- Job: clamp a soft valve flap to a vacuum pump's port plate, and stop it from bending too far when gas lifts it.
- Flap: PTFE, 1 mm thick, 35 mm wide. It bends along a straight line; 30 mm of it moves and 14 mm is clamped.
- Fixing: two M5 × 12 screws, 20 mm apart, 7 mm behind the bending line, into threads in the plate. The plate is 10 mm thick and the impeller runs 0.2 mm beyond it, so no screw may come through.
- Lift: 10°, with the flap supported over its whole length and not creased at the bend.
- Load: up to 5 N from the gas, many times a second.
- Surroundings: wet gas and water at up to 80 °C.
- Quantity: 3,000 a year.

The stop can be a single strip of sheet: a flat heel that clamps, and a tongue bent up by the flap's 10°. The tongue is 30 mm long and as wide as the flap, so the open flap lies against it everywhere. Its tip stands 5.2 mm above the heel's underside.

The bend has a 4 mm radius on the flap's side. The PTFE rolls over that curve and isn't folded on an edge.

Stainless 304 stands the wet gas. At 2 mm thick, 5 N at the tip gives about 6 MPa at the bend. Across the screw holes, with a 37 mm lever and 24 mm of width left, it gives about 12 MPa, so fatigue is no concern. The thickness also suits the screws: of 12 mm, 2 go through the stop and 1 through the flap, which leaves 9 in a 10 mm plate.

The outline and two 5.5 mm holes are cut by laser and one bend finishes it, with no tool to pay for.

CAD program (build123d, mm):

```python
"""Valve backstop. Clamps the flap and limits its lift."""

import math
from build123d import *

CLEAR = {4: 4.5, 5: 5.5, 6: 6.6, 8: 9, 10: 11}
DRILL_POINT = math.tan(math.radians(20)) / 2                      # of a 140 degree drill, in diameters
FLAP_FROM = 33
FLAP_HINGE = 63
FLAP_TO = 77
FLAP_W = 35
FLAP_LIFT = 10
BACKSTOP_T, VALVE_SCREW_Y, VALVE_SCREWS_APART = 2, 70, 20
UP = (0, 0, 1)


def outline(points, plane=Plane.XY):
    """A face through corners (u, v) or (u, v, radius)."""
    if sum(a[0] * b[1] - a[1] * b[0] for a, b in zip(points, [*points[1:], points[0]])) < 0:
        points = points[::-1]
    with BuildSketch(plane) as face:
        Polygon(*[p[:2] for p in points], align=None)
        for p in points:
            if len(p) > 2:
                fillet(face.vertices().sort_by_distance((*p[:2], 0))[0], p[2])
    return face.sketch


def bore(at, along, d, depth, point=False):
    """A hole from a face, flat-bottomed or ending in the drill's point."""
    mouth = Plane(at, z_dir=along)
    section = outline([(0, 0), (d / 2, 0), (d / 2, depth), (0, depth + DRILL_POINT * d * point)], Plane(at, x_dir=mouth.x_dir, z_dir=-mouth.y_dir))
    revolve(section, Axis(at, along), mode=Mode.SUBTRACT)


def valve_holes(thick):
    for s in (-1, 1):
        bore((VALVE_SCREW_Y - FLAP_HINGE, s * VALVE_SCREWS_APART / 2, 0), UP, CLEAR[5], thick)


a, reach, heel, t = math.radians(FLAP_LIFT), FLAP_HINGE - FLAP_FROM, FLAP_TO - FLAP_HINGE, BACKSTOP_T
tip = (-reach * math.cos(a), reach * math.sin(a))
with BuildPart() as stop:
    extrude(outline([(heel, 0), (heel, t), (t * math.tan(a / 2), t, t), (tip[0] + t * math.sin(a), tip[1] + t * math.cos(a)), tip, (0, 0, 2 * t)], Plane.XZ),
            FLAP_W / 2, both=True)
    valve_holes(t)

result = stop.part
```
